Closing the top of a 15 mm air cylinder and guiding its 4.44 mm rod are this part's two jobs. Heights are from the shelf it rests on, which is open inside to 15.7 mm. The seat round it is 16.2 mm across up to 1.9 mm, then opens at 20° a side to 16.7 mm and ends at 2.6 mm, where an upper body clamps down; that body has a recess 8 mm across and 2.2 mm deep, narrowing to a 5 mm hole for the rod. Air at up to 8 bar pushes from below and must leak neither past the rod nor past the seat. The piston's 7.5 mm boss strikes the underside with up to 141 N, three times a second. The rod enters from above. The upper body must close fully on its joint. 3,000 a year, greased, 5 to 60 °C.

All the features are round and must run true to the rod, so it is turned from 6061-T6 bar, with rim, guide and both grooves in one chucking. Hard anodising gives the rod guide a wearing surface.

The disc is 2.55 mm thick in a 2.6 mm space: the 0.05 mm of float lets the upper body seat on its joint instead of on the flange. Air pressure lifts the disc by that amount, and the outer seal slides with it.

A neck 7.9 mm across and 2.1 mm high fits into the recess and lengthens the guide to 4.35 mm below its lead-in, of which the seal's groove takes 1.5 mm, without adding height to the gripper. The 4.5 mm bore leaves the rod 0.03 mm all round before coating.

A 14 × 1 O-ring on a 14.55 mm root seals the seat. A 4.5 × 1.2 ring in a 6.45 mm groove seals the rod, squeezed 16%. The neck's top edge is broken by 0.3 mm, where the rod enters.

The model, in CadQuery:

```python
"""Rod flange."""

import cadquery as cq

LEAD = 0.3  # lead-in of bores and shafts
BASE_H = 13.2
FLOOR_T = 2.2
PISTON_STROKE = 4
PISTON_H = 4.4
SEAT_D = 16.2  # the flange's seat
SEAT_Z = FLOOR_T + PISTON_H + PISTON_STROKE
NECK_SEAT_D = 8
FLANGE_FLOAT = 0.05  # under the upper body, so that this closes fully on its joint
FLANGE_D, FLANGE_H = SEAT_D - 0.1, BASE_H - SEAT_Z - FLANGE_FLOAT
NECK_D, NECK_H, FLANGE_BORE_D = NECK_SEAT_D - 0.1, 2.1, 4.5
FLANGE_GROOVE = (14.55, 1.3)
ROD_GROOVE = (6.45, 1.5)
ROD_GROOVE_Z = 1.35

flange = (
    cq.Workplane("XY")
    .circle(FLANGE_D / 2)
    .extrude(FLANGE_H)
    .faces(">Z")
    .workplane()
    .circle(NECK_D / 2)
    .extrude(NECK_H)
    .faces(">Z")
    .workplane()
    .hole(FLANGE_BORE_D)
    .faces(">Z")
    .edges()
    .chamfer(LEAD)
)

flange_groove = (
    cq.Workplane("XY", origin=(0, 0, (FLANGE_H - FLANGE_GROOVE[1]) / 2))
    .circle(FLANGE_D / 2 + 1)
    .circle(FLANGE_GROOVE[0] / 2)
    .extrude(FLANGE_GROOVE[1])
)
rod_groove = (
    cq.Workplane("XY", origin=(0, 0, ROD_GROOVE_Z - ROD_GROOVE[1] / 2))
    .circle(ROD_GROOVE[0] / 2)
    .extrude(ROD_GROOVE[1])
)

result = flange.cut(flange_groove).cut(rod_groove)
```
